Please design the body of a hand shut-off valve for drinking water, 500,000 a year. Datum: where the outlet's axis z crosses the main axis x; +x points to the inlet.

- Inlet: solder cup for 15.88 mm pipe, 15.93 to 16.03 bore, 12.7 deep, ending within x = 25.
- Stem: 5/8-16 thread, working between x = -14.7 and -2.9. Its 12 mm rubber washer, bevelled 20 degrees down to 7 mm, has that front edge at x = 5.3 when shut, including 0.4 squeeze.
- Neck: rim at x = -16.2, flush with a loose washer 17 × 1.5. Nut 13/16-28 reaches x = -11.7, and 0.3 further when retightened.
- Outlet: 9/16-24. Tube of 9.53 bottoms at z = 11.1. Ferrule, 11.7 across with 10.2 ends, sits at z = 17.6 in a 30 degree cone. Its nut comes down to z = 12.8.

Loads: 17 bar proof, 500 N stem thrust. Lead 0.25% at most. Waterway at least equal to a 6 mm bore.

Low lead and three turned ends point to C260 brass, or the freer-cutting C27450, cut from a drawn profile. The profile gives an eight-sided barrel, 20.6 mm across flats, with a rib under the outlet, and neither needs milling. The outside is chromed and the cup masked for solder.

The chamber is 14.3 mm, leaving 1.15 mm round the rubber washer. Its end is a 20 degree cone to match the bevel, rounded by 1 mm into a 7 mm port so that no edge cuts the rubber. The cone meets the port at x = 4.9, which gives the 0.4 mm squeeze.

The neck has a 17.2 mm recess for the loose washer, and a run-out behind its thread. Thread crests are cut 0.06 mm under size to leave room for plating.

The outlet ends at z = 19, where the ferrule's cone opens to 11.8 mm. The profile's flanks leave flats at its root, with 0.85 mm of wall to the tube socket: 1.7 × 4.85 / 0.85 = 10 MPa at proof pressure.

The model, in FreeCAD:

```python
"""Body."""

import FreeCAD as App
import Part
from FreeCAD import Vector
from math import pi, radians, tan

OUTLET_D = 14.29
NECK_D = 20.64
LIFT_D = 15.88
CREST_UNDER = 0.06
EDGE = 0.3  # broken edges
BARREL_AF, BARREL_X, BARREL_CHAMFER, BARREL_OVER = 20.6, -9.7, 0.6, 24.4  # OVER: a diameter that clears the rib
RIB_W, RIB_TOP, FLAT_TOP = 11.4, 10.6, 13.4
FLAT_SLOPE = 10  # where the flats run out into the outlet's thread
INLET_D, INLET_X, COVE_X, COVE_R = 19.5, 21.3, 12.6, 4
CUP_D, CUP_DEPTH = 15.98, 12.7  # solder cup for 1/2 in copper pipe, 15.93 to 16.03 (ASME B16.18)
RELIEF_X, RELIEF_D = -12, 19.4
NECK_X, CHAMBER_D, LIFT_END = -16.2, 14.3, -1.5
PORT_D, SEAT_X = 7, 3.6
SEAT_CONE, SEAT_R = 20, 1
OUTLET_TOP = 19
OUTLET_CHAMFER = 0.8
TUBE_BORE, TUBE_DEPTH = 9.7, 7.9  # socket for 3/8 in (9.53) supply tube (SAE J512)
OUTLET_HOLE, MOUTH_D, CONE = 7, 11.8, 30
BACKING_T = 1.5
RECESS_D = 17.2
SEAT_SLOPE = tan(radians(SEAT_CONE))
PORT_X = SEAT_X + SEAT_SLOPE * (CHAMBER_D - PORT_D) / 2


def cone_depth(narrow):
    """How far inside the mouth of a compression cone this diameter lies."""
    return (MOUTH_D - narrow) / 2 / tan(radians(CONE))


TUBE_STOP = OUTLET_TOP - TUBE_DEPTH
OUTLET_CREST, NECK_CREST, LIFT_CREST = (d - CREST_UNDER for d in (OUTLET_D, NECK_D, LIFT_D))
NECK_LEAD = (NECK_CREST - RELIEF_D) / 2
INLET = [(INLET_X, INLET_D - 2 * EDGE), (INLET_X - EDGE, INLET_D), (COVE_X, INLET_D),
         (COVE_X - (BARREL_OVER - INLET_D) / 2, BARREL_OVER)]
CUP = [(INLET_X, CUP_D + 2 * EDGE), (INLET_X - EDGE, CUP_D), (INLET_X - CUP_DEPTH, CUP_D), (INLET_X - CUP_DEPTH, PORT_D)]
NECK = [(NECK_X, RELIEF_D), (NECK_X + NECK_LEAD, NECK_CREST), (RELIEF_X - NECK_LEAD, NECK_CREST),
        (RELIEF_X, RELIEF_D), (BARREL_X, RELIEF_D)]
BARREL_END = [(BARREL_X, BARREL_AF - EDGE), (BARREL_X + BARREL_CHAMFER, BARREL_OVER)]
CHAMBER = [(NECK_X, RECESS_D), (NECK_X + BACKING_T, RECESS_D), (NECK_X + BACKING_T, LIFT_D), (LIFT_END, LIFT_D),
           (LIFT_END, CHAMBER_D), (SEAT_X, CHAMBER_D), (PORT_X, PORT_D)]
OUTLET = [(OUTLET_TOP, OUTLET_D - 2 * OUTLET_CHAMFER), (OUTLET_TOP - OUTLET_CHAMFER, OUTLET_CREST), (RIB_TOP, OUTLET_CREST)]
TUBE_SOCKET = [(OUTLET_TOP, MOUTH_D), (OUTLET_TOP - cone_depth(TUBE_BORE), TUBE_BORE),
               (TUBE_STOP, TUBE_BORE), (TUBE_STOP, OUTLET_HOLE)]


def polygon_face(points):
    """A flat face with these corners."""
    return Part.Face(Part.makePolygon([*points, points[0]]))


def turned(outline, axis="Z", blend=None):
    """Revolves an outline about X or Z; blend is (corner, radius)."""
    flat = (lambda a, d: Vector(a, 0, d / 2)) if axis == "X" else (lambda a, d: Vector(d / 2, 0, a))
    start, end = (outline[0][0], 0), (outline[-1][0], 0)
    section = polygon_face([flat(*p) for p in [start, *outline, end]])
    solid = section.revolve(Vector(0, 0, 0), flat(1, 0), 360)
    if blend:
        corner, radius = blend
        # The full circle that the corner sweeps has a single vertex
        edges = [e for e in solid.Edges
                 if len(e.Vertexes) == 1 and e.Vertexes[0].Point.distanceToPoint(flat(*corner)) < 1e-5]
        solid = solid.makeFillet(radius, edges)
    return solid


def barrel_section(top=RIB_TOP):
    """One side of the octagon with the rib on top, as (y, z) from the underside up."""
    a = BARREL_AF / 2
    s = a * tan(pi / 8)
    return [(s, -a), (a, -s), (a, s), (RIB_W / 2, a + s - RIB_W / 2), (RIB_W / 2, top)]


def flat_runout(y):
    """A point (y, z) of the slope above the outlet's flats."""
    return y, FLAT_TOP + (y - RIB_W / 2) * tan(radians(FLAT_SLOPE))


def outlet_flats():
    """What the rib's flanks take off the root of the outlet."""
    section = [(RIB_W / 2, RIB_TOP), (RIB_W, RIB_TOP), flat_runout(RIB_W), (RIB_W / 2, FLAT_TOP)]
    flank = polygon_face([Vector(-OUTLET_D, y, z) for y, z in section]).extrude(Vector(2 * OUTLET_D, 0, 0))
    return flank.fuse(flank.mirror(Vector(0, 0, 0), Vector(0, 1, 0)))


# Barrel with its cove and inlet, neck and outlet
side = barrel_section()
section = side + [(-y, z) for y, z in reversed(side)]
body = polygon_face([Vector(BARREL_X, y, z) for y, z in section]).extrude(Vector(INLET_X - BARREL_X, 0, 0))
body = body.common(turned(BARREL_END + INLET[::-1], "X", blend=((COVE_X, INLET_D), COVE_R)))
body = body.fuse(turned(NECK, "X")).fuse(turned(OUTLET))
body = body.cut(outlet_flats())

# Waterway: chamber, seat, port, cup and outlet
body = body.cut(turned(CHAMBER + CUP[::-1], "X", blend=(CHAMBER[-1], SEAT_R)))
body = body.cut(turned([*TUBE_SOCKET, (0, OUTLET_HOLE)]))

result = body.removeSplitter()
Part.show(result)
```
